Between the lower plate and the top deck of a small quadcopter, 40 mm apart, two upright plates brace the tail and carry its radio parts. Each stands lengthwise and enters slots 22.3 mm long and 2.3 mm wide in the 2.5 mm lower plate and the 2 mm deck, both centred 123.5 mm behind the aircraft's middle. An antenna holder is screwed to its inner face with one M3 screw, 131 mm behind the middle and 4 mm above the lower plate. A receiver, 11 mm long and 18 mm high, is taped to one of them at 113.5 mm, its middle 15.7 mm up. Guards begin 1.5 mm outside the slots' centre line, and 600 plates are needed a year.

Tabs do most of the fastening. The plate is 40 mm high between its shoulders, and a 20 mm tab at top and bottom fills the thickness of deck and lower plate. Once the deck is on, the plate can't leave its slots, so one 3.4 mm screw hole for the holder is enough.

I mill it from 2 mm 7075-T6, which leaves 0.3 mm of play in the slots. A round cutter can't leave a sharp inside corner, and a radius there would hold the shoulders off. Reliefs 2.4 mm across at the tabs' roots solve that.

The plate is 30 mm long. Its 11 x 22 mm opening saves mass and starts just behind the receiver, which keeps a whole surface for its tape. The edges are tumbled before anodising, because wires pass them.

CAD program (build123d, mm):

```python
"""Tail plate. Drawn flat: x is the distance behind the aircraft's middle, and y the height over the lower plate."""

from build123d import *

LOWER_T = 2.5
POST_H = 38
GUARD_T = 2
DECK_T = 2
M3_CLEAR = 3.4
CORNER_R = 2
TAIL_T = 2
TAIL_Y0 = 107
TAIL_Y1 = 137
TAIL_TAB_Y = 123.5
TAIL_TAB_L = 20
RELIEF_D = 2.4
TAIL_OPENING, TAIL_OPENING_AT = (11, 22), (125, 23)
BAR_Y = 131
HOLDER_BAR = 8
SIDES = (1, -1)

height = POST_H + GUARD_T
with BuildPart() as plate:
    with BuildSketch() as outline:
        with Locations((TAIL_Y0, 0)):
            Rectangle(TAIL_Y1 - TAIL_Y0, height, align=(Align.MIN, Align.MIN))
        with Locations((TAIL_TAB_Y, -LOWER_T)):
            Rectangle(TAIL_TAB_L, LOWER_T + height + DECK_T, align=(Align.CENTER, Align.MIN))
        with Locations(*[(TAIL_TAB_Y + s * (TAIL_TAB_L + RELIEF_D) / 2, y) for s in SIDES for y in (0, height)]):
            Circle(RELIEF_D / 2, mode=Mode.SUBTRACT)  # clears the cutter's radius at the tabs' roots
        with Locations(TAIL_OPENING_AT):
            RectangleRounded(*TAIL_OPENING, CORNER_R, mode=Mode.SUBTRACT)
    extrude(amount=TAIL_T)
    with Locations((BAR_Y, HOLDER_BAR / 2)):
        Hole(M3_CLEAR / 2)

result = plate.part
```
